The plastic hood of a charging dock has an opening in its left end, 92 mm deep and 122 mm high, that runs round the front corner into a slot about 30 mm high, ending 64 mm from the dock's middle. The opening stops 14 mm behind the hood's front face, and the slot meets it 35 mm above its lower edge. An inner housing stands behind both, 14.6 mm inside the hood's end face and 16.2 mm behind its front face. The end faces of hood and housing lean in by 1 degree toward the front, and the hood's upright front corner is rounded to 6 mm. A lining must cover the raw edges and the gap down to that housing, in a colour that contrasts with the white hood. It carries no load, but shoes and mops touch it. It goes in from the end, before the inner housing. 800 a year.

Seen from outside, the opening and the slot are one recess, so one piece lines both and there is no joint at the corner. It is moulded in orange ABS, which needs no paint and bonds well to the hood.

The lining is an open frame with 2 mm walls; the inner housing forms the bottom of the recess, so no material is spent there. The end part is 12.4 mm deep. It starts 1.5 mm below the hood's end face, where shoes don't catch it, and stops 0.7 mm short of the housing. From its front a sleeve follows the slot round the corner to its slanted inner end.

The lining follows the hood's shape: the rim and the inner edge of the end part lean in by 1 degree toward the front, the sleeve's outer end carries on the rim's line, and its corner is rounded to 6 mm. A square rim would stand 0.1 mm proud at the front, and a square inner edge would let the gap to the housing grow to 2.3 mm. A square corner, flush with the hood's front, would stick out 2.7 mm from the hood's rounded one, where shoes and mops catch it.

The inner edge needs its 0.7 mm: hood and housing are 360 and 331 mm wide and scatter by some 0.3 mm each at either end, and the lining's depth by 0.1 mm, which adds up to 0.7 mm. With only 0.1 mm some linings would keep the housing from going home. A gauge on the hood's end face holds the rim at its depth while the bond sets, as the slot would let the lining slip 0.3 mm further in.

The outline is 0.25 mm smaller than the end opening and the slot on each side. Mouldings of this height scatter by some 0.2 mm either way, so with 0.05 mm at the end opening some linings would jam before they are home. The hood's slot narrows by 0.7 degrees toward the back, and the sleeve with it, or only 0.07 mm of the play would be left there. As the play lets the lining sit 0.25 mm further forward, the sleeve's front edge starts 0.5 mm behind the hood's front face at the corner, and doesn't stand proud. The end part narrows inward by 1 degree, which both frees it from the mould and guides it into the hood.

CAD program (CadQuery, mm):

```python
"""Dock liner left."""

import math
import cadquery as cq

DOCK_DEPTH = 120
DOCK_HALF = 180
DOCK_EDGE = 6
DOCK_DRAFT = 1
DOCK_RIM = 14
DOCK_SPLIT = DOCK_RIM - DOCK_DEPTH
DOCK_WINDOW = [((DOCK_SPLIT, 16), 0), ((-DOCK_RIM, 17), 4), ((-DOCK_RIM, 137), 15), ((DOCK_SPLIT, 138), 0)]
SLOT, LINER_T = [((64, 53.5), 3), ((190, 52), 0), ((190, 83), 0), ((84, 81.7), 4)], 2
CHASSIS_FACE = -16.2
CHASSIS_HALF = 165.4  # the inner housing, at its back


def tan(degrees):
    return math.tan(math.radians(degrees))


def rounded(corners, plane, offset=0):
    """The arcs and lines of a closed outline."""
    outline = cq.Workplane(plane).workplane(offset=offset)
    neighbours = zip(corners[-1:] + corners, corners, corners[1:] + corners[:1])
    for i, ((a, _), (p, r), (b, _)) in enumerate(neighbours):
        p = cq.Vector(p)
        u, v = (cq.Vector(a) - p).normalized(), (cq.Vector(b) - p).normalized()
        half = u.getAngle(v) / 2
        start, end = p + u * (r / math.tan(half)), p + v * (r / math.tan(half))
        outline = outline.lineTo(start.x, start.y) if i else outline.moveTo(start.x, start.y)
        if r:
            middle = p + (u + v).normalized() * (r / math.sin(half) - r)
            outline = outline.threePointArc((middle.x, middle.y), (end.x, end.y))
    return outline.close()


def inset(corners, d):
    """The same outline, d further in."""
    points = [cq.Vector(p) for p, _ in corners]
    hand = math.copysign(1, sum(a.cross(b).z for a, b in zip(points, points[1:] + points[:1])))
    out = []
    for a, p, b, (_, r) in zip(points[-1:] + points, points, points[1:] + points[:1], corners):
        u, v = (p - a).normalized(), (b - p).normalized()
        q = p + cq.Vector(-u.y - v.y, u.x + v.x) * (hand * d / (1 + u.dot(v)))
        out.append(((q.x, q.y), r and max(r - d * hand * math.copysign(1, u.cross(v).z), 0.8)))
    return out


def prism(corners, plane, start, end, draft):
    """An outline drawn from start to end along the plane's normal; it narrows on the way."""
    near = rounded(corners, plane, start).val()
    far = rounded(inset(corners, abs(end - start) * tan(draft)), plane, end).val()
    return cq.Workplane(obj=cq.Solid.makeLoft([near, far], True))


LINER_TOP, LINER_FOOT = DOCK_HALF - 1.5, CHASSIS_HALF + 0.7  # at the back
LINER_PLAY, LINER_SUNK = 0.25, 0.5  # on each side of both openings; behind the hood's front face


def leaning(x, y):
    """The point at x of a line that starts from y at the back and leans in with the hood's end face."""
    return x, y - (x - DOCK_SPLIT) * tan(DOCK_DRAFT)


def liner_body(d):
    """End window and front slot as one cup, d inside the liner's skin."""
    past = 3 * bool(d)
    top, foot, back, front = LINER_TOP + past, LINER_FOOT - past, CHASSIS_FACE + 0.3 - past, past - LINER_SUNK
    end = [(leaning(x, y), 0) for x, y in ((DOCK_SPLIT, foot), (-DOCK_RIM, foot), (-DOCK_RIM, top), (DOCK_SPLIT, top))]
    sleeve = [((back + 1.2, 50), 0), ((front - 1.2, 50), 0), (leaning(front, top), DOCK_EDGE), (leaning(back, top), 0)]  # narrows inward, to leave the mould
    window = prism(inset(DOCK_WINDOW, LINER_PLAY + d), "XZ", -top, 2 - foot, 1).intersect(rounded(end, "XY").extrude(150))
    slot = prism(inset(SLOT, LINER_PLAY + d), "YZ", 1, -DOCK_RIM - 6, 0.7)  # narrows with the hood's slot
    return window.union(slot.intersect(rounded(sleeve, "XY").extrude(150)))


result = liner_body(0).cut(liner_body(LINER_T))
```
